Please design the tube that steadies the sliding hip carriers of a walking exoskeleton. All distances are from the pelvis mid-plane.

The tube sits across a pelvis block with a 25 mm bore that runs from 88 mm left to 88 mm right. A ground guide rod of 19.85 mm enters from each end. As the pelvis width is set, the rods' inner ends move between 1 and 71 mm, and the carriers' inner faces between 154 and 224 mm. A second pair of guides, 48 mm below, locates the carriers closely. Yours only stops them turning and must never bind.

The hip's peak torque of 110 N m arrives as 2.3 kN across the rod. The carriers hold the rods parallel. The rods need grease without being taken out. Sweat and disinfectant reach the tube. 50 a year.

The close fit belongs to the lower guides, so I ream this bore to 20 mm and leave 0.15 mm of play.

The tube is 286 mm long. It stands 55 mm out of the block on each side, stays 11 mm clear of the carriers at the narrowest setting and still covers 72 mm of rod at the widest. The outside is 24.96 mm, which leaves a film for bonding in the block.

Since the carrier keeps the rod parallel, the lever to the block is half of 136 mm: 2.3 kN x 68 mm = 156 N m. If the tube took all of that alone, its 897 mm³ would see 174 MPa, so it is 7075-T6. It is turned and reamed from each end, then black anodised all over, bore included, because sweat and disinfectant get in there too. A 10 µm film grows by half its thickness on each wall, so it takes only about 0.01 mm of the play.

An M3 grease hole lies 116 mm out on each side, outside the block and over the rod at every width. All four mouth edges are chamfered 0.5 mm.

The part in build123d (millimetres):

```python
"""Upper beam tube."""

from build123d import *

BONDED = 0.04
LEAD_IN = 0.5
GUIDE_D = 20
BEAM_TUBE_D = 25
BEAM_HALF = 143
GREASE_Y = 116
X = Vector(1, 0, 0)
Z = Vector(0, 0, 1)
BELOW = (Align.CENTER, Align.CENTER, Align.MAX)
CUT = Mode.SUBTRACT


def at(point, way=Z, x=None):
    return Plane(point, x_dir=x, z_dir=way).location


def turn(*outline, mode=Mode.ADD):
    """Revolves an outline of (diameter, z) corners about z. A third number chamfers that corner."""
    points = [Vector(p[0] / 2, p[1]) for p in outline]
    broken = []
    for k, (corner, p) in enumerate(zip(outline, points)):
        beside = points[k - 1], points[(k + 1) % len(points)]
        broken += [p + (q - p).normalized() * corner[2] for q in beside] if len(corner) > 2 else [p]
    revolve(Face(Wire.make_polygon([(p.X, 0, p.Y) for p in broken])), Axis.Z, mode=mode)


def drill(d, depth, points, face=Z):
    """Holes that start at the points, in a face that looks along face."""
    with Locations([at(p, face) for p in points]):
        Cylinder(d / 2, depth, align=BELOW, mode=CUT)


def grease_holes(d):
    drill(d, BEAM_TUBE_D / 2, [(-BEAM_TUBE_D / 2, 0, side * GREASE_Y) for side in (-1, 1)], -X)


with BuildPart() as sleeve:
    turn((GUIDE_D, -BEAM_HALF, LEAD_IN), (BEAM_TUBE_D - BONDED, -BEAM_HALF, LEAD_IN), (BEAM_TUBE_D - BONDED, BEAM_HALF, LEAD_IN), (GUIDE_D, BEAM_HALF, LEAD_IN))
    grease_holes(3)  # M3

result = sleeve.part
```
